Under the nose of a 48 g quadcopter sits a small camera that looks forward. Please design what holds it. Origin: aircraft centre, floor level, x forward.

The camera head is 6 × 6 mm and 3.7 mm long with its 5 mm barrel. Its axis is at z 8.4 and its back at x 20.5. A foam pad on the nose above presses its top, which is at z 11.4. A flat lead 6 mm wide leaves backward into a neighbour's duct, 11.2 mm wide and from z 6 up, which ends at x 15.1.

The body above has its underside at z 8.1 as far as x 18.4 and at z 13 ahead of that, in a gap 9.8 mm wide. It offers two 2.8 mm bosses at (16.1, ±9), ending at z 5.4, with holes for 1.4 mm screws from below. Stay above z 3, because the aircraft lands on feet at z 0. Falls from 1 m happen. 100,000 a year are needed.

The camera has to drop in from above and be held by the foam, so the housing is an open-topped box. It is moulded in ABS with 1.2 mm walls.

The chin block is 9.4 mm wide and 7 mm inside. Two cheeks guide the 6 mm head with 0.1 mm of play on each side, a rib stops it from behind, and the barrel rests on a saddle. The foam does the clamping, so the head needs no fastener.

The lens opening widens outward from about 2.8 to 3.4 mm. It faces forward, across the mould's opening direction, and is the one feature that needs a slide.

Behind the chin a cross-piece spans two posts of 5.3 mm diameter. The body's bosses enter them with 0.1 mm of play, so they locate the housing while the screws only pull. The screw heads lie in wells. A notch in the rear wall takes the end of the duct. The lowest face is at z 3.5.

The model, in CadQuery:

```python
"""Camera housing."""

import math
import cadquery as cq

LOW_WALL = 1.2
DRAFT = 1.0
LEAN = math.tan(math.radians(DRAFT))
PLAY = 0.1  # on each side of a moulded fit
CLEAR_D = 1.6
WELL_D = 2.9
SPIGOT_D = 2.8
POST_R = 2.65  # thick enough round its screw to fill
FLOOR_Z = 8.1
BAY_FRONT = 17.2
BAY_NOSE = BAY_FRONT + LOW_WALL
CHIN_TOP = 13.0
BELLY_Z, BELLY_SEAT, BELLY_BOSS_Z = 3.5, 4.7, 5.4
CAMERA_POSTS = [(16.1, 9.0), (16.1, -9.0)]
CHIN_X, CHIN_HALF_W, CHIN_Z = 25.6, 4.7, 4.4
BLOCK_REAR, BLOCK_FRONT = 13.9, 17.3
LENS_Z, LENS_HOLE_D = 8.4, 3.2
CAMERA_W, CAMERA_L, BARREL_D = 6.0, 3.7, 5.0
CAMERA_X = CHIN_X - LOW_WALL - 2 * PLAY - CAMERA_L
DUCT_Z, DUCT_HALF_W = 6.0, 5.6  # covers the camera's flat lead


def round_body(profile, x=0, y=0):
    """A round body about the upright through x, y, from its half section."""
    points = [(0, profile[0][1]), *profile, (0, profile[-1][1])]
    return cq.Workplane("XZ", origin=(x, y, 0)).polyline(points).close().revolve(360, (0, 0, 0), (0, 1, 0))


def block(x0, x1, y0, y1, z0, z1):
    """A drafted block, of these sizes at z0 and narrower toward z1."""
    length, width, height = x1 - x0, y1 - y0, z1 - z0
    base = cq.Workplane("XY", origin=((x0 + x1) / 2, (y0 + y1) / 2, z0)).rect(length, width)
    if abs(height) <= 2.5:  # low walls go without draft
        return base.extrude(height)
    shrink = 2 * LEAN * abs(height)
    return base.workplane(offset=height).rect(length - shrink, width - shrink).loft(ruled=True)


def well(x, y, z0, seat, z1):
    """The well for a screw's head from z0 up to its seat, and the shank's hole on to z1."""
    return round_body([(WELL_D / 2 + LEAN * (seat - z0), z0), (WELL_D / 2, seat), (CLEAR_D / 2, seat), (CLEAR_D / 2, z1)], x, y)


def belly_posts(body, places):
    """Posts that take the bosses of the body above, and a screw from below."""
    for x, y in places:
        post = round_body([(POST_R - 0.4, BELLY_Z), (POST_R - 0.07, BELLY_Z + 0.35), (POST_R, FLOOR_Z)], x, y)
        socket = round_body([(SPIGOT_D / 2 + PLAY, BELLY_BOSS_Z), (SPIGOT_D / 2 + PLAY + 0.03, FLOOR_Z - 0.3), (SPIGOT_D / 2 + PLAY + 0.3, FLOOR_Z)], x, y)
        body = body.union(post).cut(socket).cut(well(x, y, BELLY_Z, BELLY_SEAT, BELLY_BOSS_Z))
    return body


def chin(x, length):
    half = CHIN_HALF_W
    return (
        cq.Workplane("YZ", origin=(x, 0, 0))
        .moveTo(half, CHIN_TOP)
        .lineTo(-half, CHIN_TOP)
        .lineTo(0.15 - half, CHIN_Z + 0.3)
        .lineTo(0.45 - half, CHIN_Z)
        .lineTo(-3, CHIN_Z)
        .threePointArc((0, BELLY_Z + 0.1), (3, CHIN_Z))
        .lineTo(half - 0.45, CHIN_Z)
        .lineTo(half - 0.15, CHIN_Z + 0.3)
        .close()
        .extrude(length)
    )


def lens_hole():
    r = LENS_HOLE_D / 2
    return (
        cq.Workplane("XY", origin=(0, 0, LENS_Z))
        .polyline([(CHIN_X - LOW_WALL - 0.3, 0), (CHIN_X - LOW_WALL - 0.3, r - 0.25), (CHIN_X + 0.1, r + 0.15), (CHIN_X + 0.1, 0)])
        .close()
        .revolve(360, (0, 0, 0), (1, 0, 0))
    )


def make_camera_housing():
    _, y = CAMERA_POSTS[0]
    seat = LENS_Z - CAMERA_W / 2
    inner = CHIN_HALF_W - LOW_WALL
    housing = (
        chin(BLOCK_REAR + 1, CHIN_X + 1 - BLOCK_REAR)
        .intersect(block(BAY_NOSE + 0.2, CHIN_X, -10, 10, CHIN_TOP, BELLY_Z - 1))
        .union(block(BLOCK_REAR, BLOCK_FRONT, -y, y, FLOOR_Z, BELLY_Z))
        .union(block(BLOCK_FRONT - 0.5, BAY_NOSE + 1, -CHIN_HALF_W + 0.1, CHIN_HALF_W - 0.1, FLOOR_Z, CHIN_Z))
        .cut(block(BLOCK_REAR + LOW_WALL, CHIN_X - LOW_WALL, -inner, inner, CHIN_TOP, seat))
        .cut(block(BLOCK_REAR + LOW_WALL, BLOCK_FRONT - LOW_WALL + 0.1, POST_R - y, y - POST_R, FLOOR_Z, BELLY_Z + LOW_WALL))
    )
    housing = belly_posts(housing, CAMERA_POSTS)
    # The camera head drops in between two cheeks and a rib, with its barrel on a saddle
    housing = housing.union(block(CAMERA_X + CAMERA_L - 1, CHIN_X - LOW_WALL / 2, -1, 1, seat - 0.1, LENS_Z - BARREL_D / 2))
    housing = housing.union(block(CAMERA_X - 1, CAMERA_X - PLAY, -inner - 0.2, inner + 0.2, seat - 0.1, seat + 1))
    for side in (1, -1):
        a, b = side * (CAMERA_W / 2 + PLAY), side * (inner + 0.1)
        cheek = (
            cq.Workplane("YZ", origin=(CAMERA_X + 0.4, 0, 0))
            .polyline([(a, seat - 0.1), (a + side * 0.05, LENS_Z + 1), (b, LENS_Z + 2.5), (b, seat - 0.1)])
            .close()
            .extrude(1.0)
        )
        housing = housing.union(cheek)
    # A notch takes the end of the neighbour's duct
    housing = housing.cut(block(BLOCK_REAR - 1, BLOCK_REAR + LOW_WALL + 0.2, -DUCT_HALF_W - PLAY, DUCT_HALF_W + PLAY, DUCT_Z, FLOOR_Z))
    return housing.cut(lens_hole())


result = make_camera_housing()
```
